- The working metal of a wing nut that closes a laboratory clamp. Datum: the centre of its seat; outward is towards the fingers.
- It runs on an M5 × 0.8 steel bolt. With the clamp wide open, the bolt's end is only 4.4 mm outward of the datum.
- It presses on a zinc jaw, in a half-round seat of 4.55 mm radius that flares at 30 degrees. The jaw's back is 1 mm outward of the datum. The bolt leans up to 29 degrees, and the nut must rock with it under load.
- Plastic wings with a hub 10 to 11 mm across are moulded onto its outer end; the hub must not touch the jaw when leaning.
- Torque up to 1 N·m, thrust up to 1,000 N.
- Some 30 turns for each full opening. 20,000 a year.

The nut turns under load on steel and against zinc, so I turn it from free-cutting brass, which runs well on both, and nickel-plate it.

Its inner end is a ball of 4.5 mm radius, 0.05 mm smaller than the seat, so it rocks as the bolt leans. The ball is cut flat 3.3 mm inward of its centre. That keeps as much thread as possible on the inner side, where the bolt's end still reaches at full opening: 3.3 + 4.4 = 7.7 mm of engagement. A small countersink there starts the bolt.

Behind the ball a 7 mm neck runs out to 10 mm. Its first 5 mm stays bare. With a hub 10.4 mm across beginning there, a lean of 29 degrees still leaves about 0.8 mm to the jaw's back. The last 5 mm is the tail that the plastic grips, and it is knurled to carry the torque.

CAD program (OpenSCAD, mm):

```openscad
// Wing insert. A ball-nosed nut, along z from the ball's centre; its tail is knurled.

$fn = 96;

BALL_R = 4.5;
BOLT_D = 5;
NOSE = 3.3;
NOSE_SINK = 5.4;
COLLAR_D = 7;
INSERT_END = 10;
eps = 0.01;

// M5 hole, along +z from its 90 degree countersink
module bolt_hole() {
    sink = (NOSE_SINK - BOLT_D) / 2;
    translate([0, 0, -eps])
        cylinder(d = BOLT_D, h = NOSE + INSERT_END + 2 * eps);
    translate([0, 0, -eps])
        cylinder(r1 = NOSE_SINK / 2 + eps, r2 = BOLT_D / 2 - eps, h = sink + 2 * eps);
}

module insert() {
    difference() {
        union() {
            sphere(BALL_R);
            cylinder(d = COLLAR_D, h = INSERT_END);
        }
        // flat nose
        translate([0, 0, -NOSE - BALL_R])
            cylinder(r = BALL_R + 1, h = BALL_R);
        translate([0, 0, -NOSE])
            bolt_hole();
    }
}

insert();
```
